The front of a microscope objective's brass body needs a cover that hides three setting screws and a clamp cap without touching them; 3,000 are needed a year. Measured forward from the front face of the grip barrel, which is 32.2 mm across, the body has an M31 x 0.5 external thread for 7 mm and then a 30.3 mm tube; the screws, at 19.8 mm, reach up to 15.2 mm from the axis, the cap is 30.3 mm across with a 0.7 mm chamfer and ends at 31.65 mm at most, and a 25.2 mm nose runs through to 36.8 mm, its last 3 mm to stay bare. Users may grip the cover and apply 0.6 N m, they wipe it with tissue and ethanol in dusty rooms at 5 to 40 C, and it may be at most 38 mm across.

The cover has to pass closely over the screws and the cap, yet take hand torque. I turn it from C360 brass, which cuts freely and expands with the body, and finish it in satin chrome for wiping.

The outside is 32.2 mm, flush with the barrel. The 30.5 mm bore clears the screws by 0.05 mm and leaves a 0.85 mm wall. The thread is 7.5 mm long, longer than the body's, so the rear face lands on the barrel. Adhesive locks it against unscrewing by hand.

The wall is thinnest, 0.55 mm, at the thread relief. There 0.6 N m gives 600 / (2π x 15.8² x 0.55) = 0.7 MPa. Soft jaws hold it for turning.

A 0.6 mm front lip covers the cap, 0.15 mm clear at worst, and its 26 mm opening leaves 0.4 mm round the nose. The outer front edge has a 1.2 x 1 mm chamfer. A sharp inside corner would leave only 0.24 mm of metal behind it, so that corner is filled with a 0.7 mm bevel, which the cap's chamfer clears.

The model, in build123d:

```python
"""Front sleeve."""

from build123d import *

BODY_D = 32.2
EDGE = 0.2
FINE_PITCH = 0.5
RELIEF_W = 1.5
RELIEF_OVER = 0.1
SEAM_Z = 43.2
SLEEVE_TOP_Z, SLEEVE_OPENING, SLEEVE_CHAMFER_W, SLEEVE_CHAMFER_H = 75.6, 26, 1.2, 1
SLEEVE_LIP, SLEEVE_CORNER, SLEEVE_THREAD_L = 0.6, 0.7, 7.5
BAND_D = 31
BAND_CORE = BAND_D - FINE_PITCH


def section(*corners):
    """The half section of a turned piece, from corners given as (diameter, height)."""
    with BuildSketch(Plane.XZ) as sketch:
        with BuildLine():
            Polyline(*[(d / 2, z) for d, z in corners], close=True)
        make_face()
    return sketch.sketch


def band(d, z, length):
    """The half section of a round bore or recess."""
    return section((0, z), (d, z), (d, z + length), (0, z + length))


def rim(part, d, z):
    """The round edge of diameter d at height z."""
    return [e for e in part.edges().filter_by(GeomType.CIRCLE) if abs(2 * e.radius - d) < 1e-4 and abs(e.arc_center.Z - z) < 1e-4]


length = SLEEVE_TOP_Z - SEAM_Z
with BuildPart() as sleeve:
    revolve(section((SLEEVE_OPENING, 0), (BODY_D, 0), (BODY_D, length - SLEEVE_CHAMFER_H),
                    (BODY_D - 2 * SLEEVE_CHAMFER_W, length), (SLEEVE_OPENING, length)))
    revolve(band(BAND_CORE, 0, length - SLEEVE_LIP), mode=Mode.SUBTRACT)
    revolve(band(BAND_D, 0, SLEEVE_THREAD_L), mode=Mode.SUBTRACT)  # takes the body's thread
    revolve(band(BAND_D + RELIEF_OVER, SLEEVE_THREAD_L, RELIEF_W), mode=Mode.SUBTRACT)
    chamfer(rim(sleeve, BAND_CORE, length - SLEEVE_LIP), SLEEVE_CORNER)
    chamfer(rim(sleeve, BODY_D, 0), EDGE / 2)

result = sleeve.part
```
